A hand pump needs the piston that pushes oil at 40 MPa. Distances in mm along the pump's axis, from the sleeve's oil end toward the drive.

1. The sleeve is steel, honed to 10, and runs from 0 to 23.7. The oil room in front of it is 13.2 across and ends at -1.5.
2. A roller, 25 across and 20 wide, pushes the part from the other side. Its surface stands at 32.6 at rest and comes 3.9 nearer at each stroke; its axis wanders up to 1 off the pump's.
3. A further 1 mm of travel must stay free.
4. A spring, 19 outside and 15.4 inside, stands at 12 and pushes the part back with 47 to 71 N.
5. The surrounding bore is 20.5.
6. The roller's force reaches 3.2 kN, 40 times a minute.
7. Seal: stock O-ring 6.8x1.9 with a back-up ring 1.25 thick.
8. Runs in hydraulic oil. 300 a year.

The roller touches the end along a line, so that end settles the material. On a head 18.5 across, 3.2 kN over about 17.8 mm of line gives a contact pressure near 720 MPa. Hardened 100Cr6 takes that. The part is turned, hardened and ground.

The shank is ground to 9.98, for 0.02 of play in the sleeve. Its seal groove is 3.9 wide and 7 across at the bottom, 4 from the oil end; the weakest section there sees 3.14 kN / 38.5 mm² = 82 MPa.

Behind the shank a step, 14.5 across and 1.5 long, centres the spring, which pushes on the underside of the head. The shank is 24.5 long, so its shoulder still stands 1 mm off the sleeve at the end of a full stroke. An undercut at that shoulder lets the grinding wheel run out.

The part in OpenSCAD (millimetres):

```openscad
// Plunger. z runs from its own oil end toward the drive; at rest that end stands 4.1 inside the sleeve's oil end.

$fn = 96;

eps = 0.01;

LAPPED = 0.02;
EDGE = 0.5;  // fillet under the head
FINE_EDGE = 0.3;  // chamfer
UNDERCUT_DEPTH = 0.3;  // DIN 509 E
UNDERCUT_W = 2.5;
UNDERCUT_R = 0.6;
UNDERCUT_ANGLE = 15;
PLUNGER_D = 10;
PLUNGER_L = 24.5;
PLUNGER_PILOT_D = 14.5;  // centres the spring
PLUNGER_PILOT_L = 1.5;
PLUNGER_HEAD_D = 18.5;
PLUNGER_HEAD_T = 2.5;
PLUNGER_HEAD_Z = PLUNGER_L + PLUNGER_PILOT_L;
PLUNGER_TOP = PLUNGER_HEAD_Z + PLUNGER_HEAD_T;
PLUNGER_GROOVE_Z = 4;
PLUNGER_GROOVE_D = 7;  // JIS B 2401 P7, with one back-up ring
PLUNGER_GROOVE_W = 3.9;

shank = PLUNGER_D - LAPPED;
root = shank - 2 * UNDERCUT_DEPTH;

// The half section of a turned shape, from corners [diameter, z].
module half_section(corners) {
    polygon([for (c = corners) [c[0] / 2, c[1]]]);
}

// The half section of a ring or groove.
module band(inner_d, outer_d, start, length) {
    translate([inner_d / 2, start])
        square([(outer_d - inner_d) / 2, length]);
}

// The half section of the run-out of the grinding wheel, below a shoulder.
module undercut(d, shoulder) {
    end = shoulder - UNDERCUT_W;
    ramp = UNDERCUT_DEPTH / tan(UNDERCUT_ANGLE);
    half_section([
        [d + 2 * eps, shoulder],
        [root, shoulder],
        [root, end + ramp],
        [d, end],
        [d + 2 * eps, end]
    ]);
}

// Fills the inner corner between a shank of diameter d and the shoulder above it.
module corner_fillet(d, shoulder, r) {
    translate([d / 2, shoulder])
        difference() {
            translate([-eps, -r]) square(r + eps);
            translate([r, -r]) circle(r);
        }
}

rotate_extrude() {
    difference() {
        half_section([
            [0, 0],
            [shank - 2 * FINE_EDGE, 0],
            [shank, FINE_EDGE],
            [shank, PLUNGER_L],
            [PLUNGER_PILOT_D - 2 * FINE_EDGE, PLUNGER_L],
            [PLUNGER_PILOT_D, PLUNGER_L + FINE_EDGE],
            [PLUNGER_PILOT_D, PLUNGER_HEAD_Z],
            [PLUNGER_HEAD_D, PLUNGER_HEAD_Z],
            [PLUNGER_HEAD_D, PLUNGER_TOP - FINE_EDGE],
            [PLUNGER_HEAD_D - 2 * FINE_EDGE, PLUNGER_TOP],
            [0, PLUNGER_TOP]
        ]);
        band(PLUNGER_GROOVE_D, PLUNGER_D, PLUNGER_GROOVE_Z, PLUNGER_GROOVE_W);
        undercut(shank, PLUNGER_L);
    }
    corner_fillet(PLUNGER_PILOT_D, PLUNGER_HEAD_Z, EDGE);
    corner_fillet(root, PLUNGER_L, UNDERCUT_R);
}
```
